This wall joins a soccer robot's deck, floor and right-hand drive. Coordinates in mm: x aft of the wheel axis, z above ground, y outward from the wall's inner face. All screws are M4.

- Deck underside z 218: x −48, 40, 100, 196 at y 13.
- Floor plate, top z 52: x −12, 100 at y −10.
- Rear door at x 214: z 122, 196 at y −10.
- Gearmotor inside, bearing housing outside, axis z 82.5: 16 mm spigot, four screws on a 38 mm circle at 45°.
- Switch pod, outside: x 114, 194 at z 94 and 195. The lower pair runs on into the battery tray.
- Damper bar, inside: (8.2, 131.9) and (−2.3, 135.1).
- Kicker fork, inside: x −68 at z 190, 200.
- Cable grommet, 32 by 44, at (154, 136).

The tyre starts at y 6. A missed kick lifts the fork by about 1.2 kN, while the damper bar pushes down. Six a year, used indoors.

Nearly everything here meets a flat face or a short flange, so one folded sheet does it: 2 mm aluminium 5052, laser-cut and powder coated. Three folds give the flanges. The top one turns outward under the deck, the bottom one inward over the floor, and the rear one inward for the door.

An M4 thread would find under three turns in 2 mm, so the flanges and the upper pod holes get 5.4 mm holes for pressed-in nuts. Where the neighbour carries the thread, the holes are 4.5 mm.

The fork's lift decides the front edge. Led through the deck, it would prise at the 2 mm flange. Instead a flat ear runs 11.5 mm forward and is screwed to the fork's side. At its screws 28.5 mm of height, less two holes, leaves 19.5, so 1.2 kN gives 1200 / 39 = 31 MPa in shear. The damper bar pushes on the same sheet, so both forces stay in its plane.

The spigot hole is 16.2 mm. A powder coat of 0.06 to 0.1 mm a side would take 0.12 to 0.2 mm off that, most or all of the spigot's play, so this hole must be masked before coating. So must the 5.4 mm holes, or their nuts won't enter.

The part in CadQuery (millimetres):

```python
"""Right wall."""

import cadquery as cq

SIDES = (-1, 1)
LEAF_T, SKIN, SHEET, PLATE, THICK = 0.5, 1.5, 2, 3, 4
BEND_R = {LEAF_T: 1, SKIN: 1.5, SHEET: 2, PLATE: 4, THICK: 5}
FOLD = {t: t + r for t, r in BEND_R.items()}  # a bend's outside radius
FLANGE, FLANGE_HOLE = 20, 12  # on 2 mm sheet, from the outer face
CLEAR = {3: 3.4, 4: 4.5, 5: 5.5, 6: 6.6}
CLINCH_HOLE = {3: 4.2, 4: 5.4}
DECK_Z = 218
DECK_SCREW_XS, DECK_SCREW_Y = (-48, 40, 100, 196), 135
WALL_Y, WALL_FRONT, WALL_REAR, WALL_Z = 122, -62, 214, 52
WALL_OUT = WALL_Y + SHEET
LIP_Y = WALL_OUT - FLANGE_HOLE
CABLE_WINDOW = (44, 32)
WALL_WINDOW_AT = (154, 136)
FLOOR_SCREW_XS = (-12, 100)
TRAY_Z = 104
TRAY_TOP = TRAY_Z + SHEET
POD_FRONT = 124
POD_REAR = 184
POD_SCREW_XS = (POD_FRONT + SHEET - FLANGE_HOLE, POD_REAR - SHEET + FLANGE_HOLE)
POD_SCREW_ZS = (TRAY_TOP - FLANGE_HOLE, 195)
DOOR_SCREW_ZS = (122, 196)
AXLE_Z = 82.5
MOTOR_PCD = 38
MOTOR_PILOT = 16
PIVOT_X, PIVOT_Z, SWING = -81, 201, 17
TUBE = 20
EAR_L, EAR_ZS, EAR_SCREW_X, EAR_SCREW_ZS = 11.5, (184, 207), -68, (190, 200)  # each wall is screwed to its fork
YOKE_Z = 193
BUFFER_X = 19
DAMPER_H = 16
STOP_BAR, STOP_SCREW_X = (20, 12), 5.5


def stop_screws(y):
    """In line with the tapped holes in the damper bar's ends."""
    return [(STOP * cq.Location((a * STOP_SCREW_X, y, -STOP_BAR[1] / 2))).toTuple()[0] for a in SIDES]


STOP = (
    cq.Location((PIVOT_X, 0, PIVOT_Z))
    * cq.Location((0, 0, 0), (0, 1, 0), SWING)
    * cq.Location((BUFFER_X - PIVOT_X, 0, YOKE_Z - TUBE / 2 - DAMPER_H - PIVOT_Z))
)  # on top of the damper bar, which is tilted by the kicker's full swing


def make_right_wall():
    """Y is 0 on the inner face. The ear leads the kicker's blow from the fork into the wall's plane, past the flange."""
    r, fold = BEND_R[SHEET], FOLD[SHEET]
    end, lip = WALL_REAR - fold, LIP_Y - WALL_Y
    tip, (low, high) = WALL_FRONT - EAR_L, EAR_ZS

    section = (
        cq.Workplane("YZ", origin=(WALL_FRONT, 0, 0))
        .moveTo(SHEET - FLANGE, WALL_Z)
        .lineTo(SHEET - fold, WALL_Z)
        .tangentArcPoint((SHEET, WALL_Z + fold), relative=False)
        .lineTo(SHEET, DECK_Z - fold)
        .tangentArcPoint((SHEET + r, DECK_Z - SHEET), relative=False)
        .lineTo(SHEET + FLANGE, DECK_Z - SHEET)
        .lineTo(SHEET + FLANGE, DECK_Z)
        .lineTo(fold, DECK_Z)
        .tangentArcPoint((0, DECK_Z - fold), relative=False)
        .lineTo(0, WALL_Z + fold)
        .tangentArcPoint((-r, WALL_Z + SHEET), relative=False)
        .lineTo(SHEET - FLANGE, WALL_Z + SHEET)
        .close()
        .extrude(end - WALL_FRONT)
    )
    jamb = (
        cq.Workplane("XY", origin=(0, 0, WALL_Z + 2 * fold))
        .moveTo(WALL_REAR, SHEET - FLANGE)
        .lineTo(WALL_REAR, SHEET - fold)
        .tangentArcPoint((end, SHEET), relative=False)
        .lineTo(end - SHEET, SHEET)
        .lineTo(end - SHEET, 0)
        .lineTo(end, 0)
        .tangentArcPoint((WALL_REAR - SHEET, -r), relative=False)
        .lineTo(WALL_REAR - SHEET, SHEET - FLANGE)
        .close()
        .extrude(DECK_Z - WALL_Z - 4 * fold)
    )
    ear = (
        cq.Workplane("XZ")
        .polyline([(WALL_FRONT, low - EAR_L), (WALL_FRONT, high), (tip, high), (tip, low)])
        .close()
        .extrude(-SHEET)
        .edges("|Y and <X").edges(">Z").fillet(3)
        .edges("|Y and <X").edges("<Z").fillet(5)
    )
    window = (
        cq.Workplane("XZ")
        .center(*WALL_WINDOW_AT)
        .rect(*CABLE_WINDOW[::-1])
        .extrude(-SHEET)
        .edges("|Y").fillet(6)
    )

    inner = cq.Workplane("XZ")
    deck = cq.Workplane("XY", origin=(0, 0, DECK_Z))
    floor = cq.Workplane("XY", origin=(0, 0, WALL_Z + SHEET))
    rear = cq.Workplane("YZ", origin=(WALL_REAR, 0, 0))
    screws = [(x, z) for x, _, z in stop_screws(0)]
    screws += [(x, POD_SCREW_ZS[0]) for x in POD_SCREW_XS] + [(EAR_SCREW_X, z) for z in EAR_SCREW_ZS]
    return (
        section.union(jamb).union(ear).cut(window)
        .copyWorkplane(inner).pushPoints([(0, AXLE_Z)]).hole(MOTOR_PILOT + 0.2, SHEET)
        .copyWorkplane(inner).center(0, AXLE_Z).polarArray(MOTOR_PCD / 2, 45, 360, 4).hole(CLEAR[4], SHEET)
        .copyWorkplane(inner).pushPoints(screws).hole(CLEAR[4], SHEET)
        .copyWorkplane(inner).pushPoints([(x, POD_SCREW_ZS[1]) for x in POD_SCREW_XS]).hole(CLINCH_HOLE[4], SHEET)
        .copyWorkplane(deck).pushPoints([(x, DECK_SCREW_Y - WALL_Y) for x in DECK_SCREW_XS]).hole(CLINCH_HOLE[4], SHEET)
        .copyWorkplane(floor).pushPoints([(x, lip) for x in FLOOR_SCREW_XS]).hole(CLINCH_HOLE[4], SHEET)
        .copyWorkplane(rear).pushPoints([(lip, z) for z in DOOR_SCREW_ZS]).hole(CLINCH_HOLE[4], SHEET)
    )


result = make_right_wall()
```
